- Closes the outer end of a wheel hub on a sewer crawler, keeping water and grit from the bearing and grease in.
- All heights are from the hub's outer end face; minus is into the hub.
- Hub: anodised aluminium, 32 mm bore, free down to −6.7 mm, where a circlip groove begins. The bore has a 0.5 mm lead-in.
- Inside, on the axis, an M6 screw head 10 mm across reaches −0.4 mm. It stands still while the hub turns.
- The wheel rim slides on and off over the hub's end, which is 41.7 mm across, with the hub still closed. Nothing may stand outside that diameter.
- Load: 5 m of water, 0.5 bar, and splashed grit. Turns with the hub at 39 rpm.
- Opened only to service the bearings.
- Quantity: 240 a year.

A plug pressed into the bore needs no screws, and water pressure only pushes it home: 0.05 x 804 mm² = 40 N. I turn it from 6061-T6 bar and anodise it, so hub and cap are the same metal in the wet and expand alike.

The spigot is 6 mm long, which stops 0.7 mm short of the circlip groove, and 0.04 mm larger than the bore. The press fit only holds; an O-ring seals. Its groove is 29.6 mm at the root, so a 1.5 mm cord is squeezed into 1.2 mm, a fifth. Behind the groove 2.8 mm of wall remains round the 24 mm hollow.

The inner floor lies 0.5 mm above the hub's face, so it clears the fixed screw head by 0.9 mm. A 40 mm flange stops the cap on the hub and still lets the rim pass. It is 3 mm thick, with its outer edge rounded by 2 mm.

The cap must come off to service the bearings, but the press holds it with 500 to 700 N, and a plain flange would lie flat on the hub, with only a 0.3 mm chamfer for a tool to get behind. So the flange's underside has two opposite notches for screwdrivers with 5.5 x 1 mm blades. They are 8 mm wide, 1.2 mm high and 3 mm deep from the edge, and leave 1.8 mm of flange to pry against; they stay outside the O-ring.

The model, in build123d:

```python
"""Hub cap. z runs outward along the wheel's axis from the crawler's middle plane; the hub's outer end face lies at WHEEL_END."""

from build123d import *

PRESS = 0.04
LEAD = 0.5  # lead-in chamfer
WHEEL_END = 204
HUB_CAP_RING = 201.3
CUT = Mode.SUBTRACT


def outline(corners, plane=Plane.XY):
    """A closed outline; a corner's third number rounds it."""
    with BuildSketch(plane) as sketch:
        Polygon(*[c[:2] for c in corners], align=None)
        for c in corners:
            if len(c) > 2 and c[2]:
                fillet(sketch.vertices().sort_by_distance((*c[:2], 0))[0], c[2])
    return sketch.sketch


def turned(profile, mode=Mode.ADD):
    """Revolves (diameter, z) corners about z; a third number chamfers the corner, a negative one rounds it."""
    points, corners = [Vector(c[0] / 2, c[1]) for c in profile], []
    for k, (c, p) in enumerate(zip(profile, points)):
        edge = c[2] if len(c) > 2 else 0
        if edge > 0:
            corners += [tuple(p + (points[n % len(points)] - p).normalized() * edge)[:2] for n in (k - 1, k + 1)]
        else:
            corners.append((p.X, p.Y, -edge))
    revolve(outline(corners, Plane.XZ), Axis.Z, mode=mode)


def groove(root, over, start, wide):
    """A turned groove from the diameter over to the diameter root."""
    turned([(root, start), (over, start), (over, start + wide), (root, start + wide)], CUT)


HUB_CAP_START, HUB_CAP_FLOOR = WHEEL_END - 6, WHEEL_END + 0.5

with BuildPart() as cap:
    d, top = 32 + PRESS, WHEEL_END + 3
    turned([(24, HUB_CAP_START), (d, HUB_CAP_START, LEAD), (d, WHEEL_END), (40, WHEEL_END, 0.3), (40, top, -2), (0, top), (0, HUB_CAP_FLOOR), (24, HUB_CAP_FLOOR)])
    groove(29.6, 33, HUB_CAP_RING - 1.05, 2.1)
    with Locations((0, -20, WHEEL_END), (0, 20, WHEEL_END)):  # notches to pry the cap off, 3 deep and 1.2 high; the rest of each box is outside the flange
        Box(8, 2 * 3, 2 * 1.2, mode=CUT)

result = cap.part
```
